A 50 L HDPE spray tank has a flat-topped filling neck. This part turns the neck into a seat for a hinged lid. Positions are from the middle of the neck's top.

- The neck is flat over about 190 × 98 mm, then rounds off. Its opening is 156 × 66 mm.
- A strainer basket with a 166 × 76 mm flange rests on the neck and lifts out.
- The lid turns on a 4 mm pin, 113 mm to the rear and 18.5 mm up. Its knuckles lie 2.8 to 7.2 mm and 13.6 to 18 mm either side of the middle.
- Opened 129°, the lid rests on this part's rear wall, 103 mm back.
- In front, the lid's spring tab has its inner face at 106.4 mm, with a 16 mm wide window from the neck's level to 8 mm up.
- The lid's foam hangs down to 16.5 mm, 181 × 91 mm inside and 201 × 111 mm outside.
- No leaks when the liquid sloshes.
- Quantity: 4,000 a year.

It must be leak-tight on an HDPE tank, and hardly any glue holds on HDPE. I mould it in the same plastic and weld it on with a hot plate.

The body is 206 × 116 × 12 mm, hollow from below, with walls of about 3 mm. Its inner wall lands on the neck's flat top and takes the weld; the outer wall hangs over the rounded edge. The bore is 168 × 78 mm at the top and lets the basket's flange through.

The inner wall's foot stands 2 mm lower than the outer wall, as stock for the hot plate to melt. Collar and neck together lose about 2 mm in the weld, but the outer wall clears the neck's rounded edge by only about 1 mm along one side. If both walls ended level, it would land there and take the pressure off the weld; with the stock, it keeps that 1 mm when the weld is done. The bead inside the bore is trimmed off after welding, since the basket's flange has only 0.5 mm of room a side there.

A lip about 3 mm wide rises to 19.5 mm, so it sinks 3 mm into the foam near the middle of its width. A narrow lip seals with less force on the lid than a flat face.

Four hinge lugs stand beside the lid's knuckles. They are drilled in line at 3.9 mm, so that the pin grips. In front, a 14 mm wide ramp reaches 2.4 mm past the tab's inner face and snaps into its window.

The part in build123d (millimetres):

```python
"""Lid collar."""

import math
from collections import namedtuple
from build123d import *

Bore = namedtuple("Bore", "at along d depth kind", defaults=("through",))
THREAD_PITCH = {3: 0.5, 4: 0.7, 5: 0.8, 6: 1, 8: 1.25, 10: 1.5}
SIDES = (-1, 1)


def tan(degrees):
    return math.tan(math.radians(degrees))


LID_L = 212
LID_W = 122
LID_R = 38
COLLAR_TOP = 12
COLLAR_L = 206
COLLAR_W = 116
COLLAR_BORE = (168, 78)
LID_HINGE = (113, 18.5)
LID_LUG = 18
TAB_CATCH = 2.4
WELD_STOCK = 2  # collar and neck together lose this in the weld


def outline(corners):
    """A face from (x, y) or (x, y, corner radius)."""
    with BuildSketch() as face:
        area = sum(a[0] * b[1] - a[1] * b[0] for a, b in zip(corners, corners[1:] + corners[:1]))
        Polygon(*[c[:2] for c in (corners if area > 0 else corners[::-1])], align=None)
        for c in corners:
            if len(c) > 2:
                fillet(face.vertices().sort_by_distance((c[0], c[1], 0))[0], c[2])
    return face.sketch.face()


def oblong(length, width, radius, x=0, y=0):
    corner = (radius,) if radius else ()
    return [(x + i * length / 2, y + j * width / 2, *corner) for i, j in ((-1, -1), (1, -1), (1, 1), (-1, 1))]


def prism(corners, z0, z1, draft=0, on=Plane.XY):
    """The outline at z0, drawn out to z1 and narrowing by the draft."""
    face = on.offset(z0) * outline(corners)
    if not draft:
        return Solid.extrude(face, on.z_dir * (z1 - z0))
    return Solid.extrude_taper(face if z1 > z0 else -face, on.z_dir * (z1 - z0), draft)


def revolved(profile, axis=Axis.Z):
    """A turned shape from (radius, distance along the axis)."""
    face = Plane.XZ * outline(profile) if axis == Axis.Z else outline([(c[1], c[0], *c[2:]) for c in profile])
    return Solid.revolve(face, 360, axis)


def cut(*tools):
    add(list(tools), mode=Mode.SUBTRACT)


def drill(bores):
    tools = []
    for hole in bores:
        r, deep = hole.d / 2, hole.depth
        profile = [(0, -1), (r, -1), (r, deep), (0, deep)]
        if "blind" in hole.kind:
            pitch = THREAD_PITCH[hole.d] if "tapped" in hole.kind else 0
            core, end = r - pitch / 2, deep + 2 * pitch
            profile[3:] = ([(core, deep), (core, end)] if pitch else []) + [(0, end + core * tan(31))]
        tools.append(Plane(hole.at, z_dir=hole.along) * revolved(profile))
    cut(*tools)


COLLAR_LUG, COLLAR_LIP, TAB_FACE = LID_LUG + 5.5, 19.5, -LID_L / 2 - 0.4
COLLAR_LUGS = [i * y for i in SIDES for y in (COLLAR_LUG - 2.5, 10.4)]
COLLAR_PIN = Bore((LID_HINGE[0], -COLLAR_LUG, LID_HINGE[1]), (0, 1, 0), 3.9, 2 * COLLAR_LUG + 1)


def collar_groove():
    with BuildPart() as groove:
        add(prism(oblong(COLLAR_L - 6, COLLAR_W - 6, LID_R - 6), -WELD_STOCK - 1, COLLAR_TOP - 3, 2))
        cut(prism(oblong(COLLAR_BORE[0] + 6, COLLAR_BORE[1] + 6, 23), -WELD_STOCK - 2, COLLAR_TOP, -2))
    return groove.part


machined = True

with BuildPart() as collar:
    add(prism(oblong(COLLAR_L, COLLAR_W, LID_R - 3), 0, COLLAR_TOP, 2))
    add([prism(oblong(19, 5, 1, LID_HINGE[0] - 3.5, y), 0, COLLAR_TOP - 1, 1) for y in COLLAR_LUGS])
    knuckle = prism(oblong(11, 30, 5.4, LID_HINGE[0], LID_HINGE[1] - 9.5), -30, 30, on=Plane.XZ)
    add([prism(oblong(11, 4.6, 1, LID_HINGE[0], y), COLLAR_TOP - 1, LID_HINGE[1] + 6, 1) & knuckle for y in COLLAR_LUGS])
    tip = TAB_FACE - TAB_CATCH  # the catch's ramp reaches right through the lid's tab
    add(prism([(2 - COLLAR_L / 2, 0), (tip, 0), (tip + 0.05, 1), (2 - COLLAR_L / 2, 11)], -7, 7, on=Plane.XZ))
    add(prism(oblong(LID_L - 17, LID_W - 17, LID_R - 8), COLLAR_TOP, COLLAR_LIP, 2) - prism(oblong(LID_L - 23, LID_W - 23, LID_R - 11), COLLAR_LIP + 1,
                                                                                            COLLAR_TOP - 1, 2))
    # the inner wall's foot, which the groove and the bore trim to the wall's thickness
    add(prism(oblong(COLLAR_BORE[0] + 10, COLLAR_BORE[1] + 10, 25), -WELD_STOCK, 1))
    cut(collar_groove(), prism(oblong(*COLLAR_BORE, 20), COLLAR_TOP + 1, -WELD_STOCK - 1, 2))
    if machined:
        drill([COLLAR_PIN])

result = collar.part
```
